- Closes the power cable's exit on a servo motor's side, splash-tight, and takes a 50 N tug on the cable.
- Datum: midway between its two M2 screws on the motor's flat side. x points to the shaft end, z outward. Screws at (0, ±11).
- A sponge gasket, 1.5 mm thick, lies under it and should end at 1 mm.
- Five cores leave a plug at x -2.4, z 0.5, across y ±5. An earth screw at (8.8, 9) stands 3.4 mm high on a 5 mm lug.
- Cable: 6.5 mm, leaving forward and 26 degrees outward. It carries a crimped ring, 7.6 across and 2.5 long, and a grommet, 9.5 x 2.4, to be squeezed by 0.35.
- A 1.8 mm clamp plate is held by 1.6 x 5 tapping screws 8 mm either side of the cable.
- Room: 30 mm wide, 20 high. 20,000 a year.

This is a thin box with a slanted face, and it covers live terminals, so it is moulded in flame-retardant PBT with 30 per cent glass.

The front leans back 26°, square to the cable. Its wall is 3.3 mm thick: the grommet's seat takes 2.05 mm, and the crimped ring bears on the inside round a 6.7 mm hole. A 50 N tug spreads over about 10 mm², or 5 MPa. Beside the cable the wall grows to 4.3 mm, so the clamp screws' 3.7 mm pilots stay blind and leak nothing.

Elsewhere the walls are about 1.6 mm. The box is 27.6 mm wide and 12.6 high, which leaves the cores room to loop. A low pocket clears the earth screw's head by 0.4 mm.

The cover's screws sit in open recesses on 2 mm ears. Solid stops under them, 1 mm high, set the gasket's squeeze, however hard the screws are driven.

CAD program (CadQuery, mm):

```python
"""Power cover. z = 0 is its underside, 1 mm above the motor's flat side; the stops reach down to that side."""

import math
import cadquery as cq

MOULD_DRAFT = 1
CLEAR_M2 = 2.4
GASKET_SET = 1
STOP_D = 4.2
COVER_WALL, EAR_T, CLAMP_T = 1.6, 2, 1.8
CLAMP_SCREW_L = 5
TIP_ROOM = 0.5
CLAMP_PILOT = 1.3
CLAMP_PILOT_DEPTH = CLAMP_SCREW_L - CLAMP_T + TIP_ROOM
POWER_BACK, POWER_FRONT, POWER_H, POWER_RIDGE, POWER_HEEL = -7, 15, 12.6, 0.5, 3
POWER_BASE_W, POWER_TOP_W, POWER_CORNER, POWER_SLOPE = 27.6, 21.4, 3.8, 26
POWER_SCREW_Y = 11
POWER_RECESS_R = 2.7
POWER_CABLE, POWER_CABLE_AT, POWER_CLAMP_AT = 6.5, 6.8, (8, 0)
POWER_FRONT_WALL, POWER_PILOT_WALL, POWER_GROMMET = 3.3, 4.3, (9.5, 2.4)
EARTH_POCKET = (12.6, 2.8)
GROMMET_SET, CABLE_PLAY = 0.35, 0.2  # the clamp plate squeezes the grommet, which seals


def tan(degrees):
    return math.tan(math.radians(degrees))


def polar(r, degrees):
    return r * math.cos(math.radians(degrees)), r * math.sin(math.radians(degrees))


POWER_FACE = cq.Plane(
    origin=(POWER_FRONT - polar(POWER_CABLE_AT, POWER_SLOPE)[1], 0, polar(POWER_CABLE_AT, POWER_SLOPE)[0]),
    xDir=(0, 1, 0),
    normal=(polar(1, POWER_SLOPE)[0], 0, polar(1, POWER_SLOPE)[1]),
)


def power_plan():
    w, c = POWER_BASE_W / 2, POWER_CORNER
    return [(POWER_BACK, c - w), (POWER_BACK + c, -w), (POWER_FRONT, -w), (POWER_FRONT, w), (POWER_BACK + c, w), (POWER_BACK, w - c)]


def behind_face(wall):
    """What lies more than wall behind the cable face."""
    front, roof = POWER_FRONT - wall / polar(1, POWER_SLOPE)[0], POWER_H - COVER_WALL
    return (
        cq.Workplane("XZ")
        .polyline([(POWER_BACK, 0), (front, 0), (front - roof * tan(POWER_SLOPE + MOULD_DRAFT), roof), (POWER_RIDGE + 0.8, roof), (POWER_BACK, 0.4)])
        .close()
        .extrude(POWER_BASE_W, both=True)
    )


def power_room():
    wall, roof = COVER_WALL, POWER_H - COVER_WALL
    narrow, wide, step = POWER_SCREW_Y - POWER_RECESS_R - wall, POWER_BASE_W / 2 - wall, POWER_RECESS_R + wall
    lean, high, (front, low) = (POWER_BASE_W - POWER_TOP_W) / 2 / POWER_H, roof - 2, EARTH_POCKET
    back = POWER_BACK + wall
    plan = cq.Sketch().rect(POWER_FRONT - back, 2 * narrow).vertices("<X").fillet(0.8)
    room = (
        cq.Workplane("XY", origin=((back + POWER_FRONT) / 2, 0, 0))
        .placeSketch(plan)
        .extrude(roof, taper=MOULD_DRAFT)
        .intersect(behind_face(POWER_FRONT_WALL))
    )
    # the wings keep a thicker wall for the clamp screws; under one screw lies the pocket for the earth screw
    pocket = (
        cq.Workplane("XZ", origin=(0, narrow - 1, 0))
        .polyline([(0, 0), (front, 0), (front - low * tan(POWER_SLOPE + MOULD_DRAFT), low), (0, low)])
        .close()
        .extrude(-wide)
    )
    across = (
        cq.Workplane("YZ")
        .polyline([(-wide, 0), (wide, 0), (wide - high * lean, high), (high * lean - wide, high)])
        .close()
        .extrude(POWER_FRONT)
    )
    along = (
        cq.Workplane("XZ")
        .polyline([(step, 0), (POWER_FRONT, 0), (POWER_FRONT, roof), (step + roof * tan(MOULD_DRAFT), roof)])
        .close()
        .extrude(wide, both=True)
    )
    wings = behind_face(POWER_PILOT_WALL).union(pocket).intersect(across).intersect(along)
    return room.union(wings)


def cable_bore(face, hole, grommet, wall, clamp):
    """What the cable face takes: the cable's hole, the grommet's seat and the pilots of the clamp screws."""
    seat = cq.Workplane(face).circle(grommet[0] / 2).extrude(-(grommet[1] - GROMMET_SET))
    pilots = (
        cq.Workplane(face)
        .pushPoints([clamp, (-clamp[0], clamp[1])])
        .circle(CLAMP_PILOT / 2)
        .extrude(-CLAMP_PILOT_DEPTH)
    )
    return cq.Workplane(face).circle(hole / 2).extrude(-(wall + 0.3)).union(seat).union(pilots)


def power_bore():
    return cable_bore(POWER_FACE, POWER_CABLE + CABLE_PLAY, POWER_GROMMET, POWER_FRONT_WALL, POWER_CLAMP_AT)


base, top = POWER_BASE_W / 2, POWER_TOP_W / 2
side = (
    cq.Workplane("XZ")
    .polyline([(POWER_BACK, 0), (POWER_FRONT, 0), (POWER_FRONT - POWER_H * tan(POWER_SLOPE), POWER_H), (POWER_RIDGE, POWER_H), (POWER_BACK, POWER_HEEL)])
    .close()
    .extrude(base, both=True)
)
section = (
    cq.Workplane("YZ")
    .polyline([(-base, 0), (base, 0), (top, POWER_H), (-top, POWER_H)])
    .close()
    .extrude(2 * POWER_FRONT, both=True)
    .edges("|X and >Z")
    .fillet(0.5)
)
plan = cq.Workplane("XY").polyline(power_plan()).close().extrude(POWER_H, taper=2)
part = side.intersect(section).intersect(plan)

# recesses for the two screws
r = POWER_RECESS_R + (POWER_H - EAR_T) * tan(MOULD_DRAFT)
recesses = (
    cq.Workplane("XY", origin=(0, 0, POWER_H))
    .pushPoints([(-5, POWER_SCREW_Y + 5), (-5, -POWER_SCREW_Y - 5)])
    .rect(10, 10)
    .offset2D(r)
    .extrude(-(POWER_H - EAR_T), taper=MOULD_DRAFT)
)
part = part.cut(recesses)

# stops under the screws, which lean with the mould's pull
pull = POWER_FACE.yDir * (GASKET_SET / polar(1, POWER_SLOPE)[0])
for y in (POWER_SCREW_Y, -POWER_SCREW_Y):
    foot = cq.Wire.makeCircle(STOP_D / 2, cq.Vector(0, y, -GASKET_SET), cq.Vector(0, 0, 1))
    part = part.union(cq.Workplane(obj=cq.Solid.extrudeLinear(foot, [], pull)))

screw_holes = (
    cq.Workplane("XY", origin=(0, 0, EAR_T))
    .pushPoints([(0, POWER_SCREW_Y), (0, -POWER_SCREW_Y)])
    .circle(CLEAR_M2 / 2)
    .extrude(-(EAR_T + GASKET_SET))
)
result = part.cut(screw_holes).cut(power_room()).cut(power_bore())
```
